Please design the front ring that holds a gauge's face plate and ties its two case halves together. It comes off for calibration and goes back on. z runs forward from the case's rear edge.

The case ends in a shoulder at z = 80.5, then a neck 70.6 mm across to z = 84, narrowing to 69.4 mm at z = 87.6. Four springy hooks stand in it, 38 to 52° from the case's split. Their arms lie at 34.7 mm radius and step out to 35.3 mm from z = 87.2 to 87.55. At the split, two keys 3.6 mm wide reach 36.8 mm radius and end at z = 84.

The face plate is 70.4 mm across with its front at z = 88.5, and is notched to 32.5 mm radius where the hooks stand. Its controls reach 28.7 mm from the axis and must stay accessible; the 4 mm screwdriver holes and the lamps lie in a row centred 18.7 mm to one side of the split. The cable's connector seats at z = 92.5. Allow for a 100 N sideways push and 70 °C. Make 3,000 a year.

The ring has to snap on, hold, and still come off with a blade. Four short beads inside the skirt reach in to 34.8 mm radius, so each hook nose bends 0.5 mm to pass. The lead-in is about 20° for an easy push; the 60° back holds until the ring is prised.

PC-ABS V0 is tough enough for repeated snapping at 70 °C. As moulded, the beads run on to the face ring, so the core pulls straight out; their catches are then turned in.

The bore narrows to 70.7 mm at the face ring and centres the plate. A sideways push bends a hook by less than 0.1 mm before the skirt bears on the neck. Two 4 mm notches fit over the keys and leave 1.5 mm beyond them for the blade.

The face ring ends 1.5 mm behind the connector. Its 61.4 mm window clears the controls' outer reach by 2 mm, and a narrow crossbar spans it, 0.5 mm clear of the screwdriver holes.

The model, in build123d:

```python
"""Bezel. As moulded, the four beads run on to the face ring as pads with no undercut; their catches are then turned in."""

from build123d import *

PLAY, EDGE = 0.1, 0.3
LENGTH = 91
BAND_R = 37.6
SHOULDER_Z = 80.5
NECK_R = 35.3
HOOK_PITCH = 49
HOOK_W = 6
BEZEL_R, BEZEL_TAPER, BEZEL_EDGE, BEZEL_T = 37.4, 0.3, 1.5, 2.5
BEZEL_FACE, WINDOW_R = (32.2, 35.6), 30.7
BAR_Y, BAR_W, NOTCH_W, NOTCH_L = 22, (1.6, 1.1), 4, 5
BEAD_Z, BEAD_H, BEAD_LAND, BEAD_LEAD, BEAD_BACK = 87.2, 0.6, 0.4, 1.6, 0.35  # a short snap bead at each hook


def bead(r):
    """The snap between hooks and bezel: a 20 degree lead-in, a land and a 60 degree back. About 20 N on and 110 N off, at 1.4% strain."""
    return (r, BEAD_Z - BEAD_LAND - BEAD_LEAD), (r - BEAD_H, BEAD_Z - BEAD_LAND), (r - BEAD_H, BEAD_Z), (r, BEAD_Z + BEAD_BACK)


def keep_at_hooks():
    Box(HOOK_PITCH + HOOK_W, 3 * BAND_R, 2 * LENGTH, mode=Mode.INTERSECT)
    Box(HOOK_PITCH - HOOK_W, 3 * BAND_R, 2 * LENGTH, mode=Mode.SUBTRACT)


moulded = False

skirt, back = NECK_R + PLAY, LENGTH - BEZEL_T
catch = [(skirt - BEAD_H, back), (skirt, back)] if moulded else bead(skirt)[2:]
with BuildPart() as beads:
    with BuildSketch(Plane.XZ):
        Polygon(*bead(skirt)[:2], *catch, (skirt + 1, BEAD_Z), align=None)
    revolve(axis=Axis.Z)
    keep_at_hooks()
with BuildPart() as p:
    with BuildSketch(Plane.XZ):
        Polygon((skirt + PLAY, SHOULDER_Z + PLAY), (BEZEL_R, SHOULDER_Z + PLAY), (BEZEL_R - BEZEL_TAPER, LENGTH - BEZEL_EDGE), (BEZEL_FACE[1], LENGTH),
                (BEZEL_FACE[0], LENGTH), (WINDOW_R, back + 2 * EDGE), (WINDOW_R, back), (skirt - PLAY / 2, back), align=None)
    revolve(axis=Axis.Z)
    add(beads.part)
    with BuildSketch(Plane.YZ):  # crossbar
        foot, top = BAR_W
        Polygon((BAR_Y - foot / 2, back), (BAR_Y + foot / 2, back), (BAR_Y + top / 2, LENGTH), (BAR_Y - top / 2, LENGTH), align=None)
    extrude(amount=(BEZEL_FACE[0] ** 2 - BAR_Y ** 2) ** 0.5 + 1, both=True)
    with BuildSketch(Plane.YZ):
        with Locations((0, SHOULDER_Z)):
            RectangleRounded(NOTCH_W, 2 * NOTCH_L, 1)
    extrude(amount=BEZEL_R, both=True, mode=Mode.SUBTRACT)

result = p.part
```
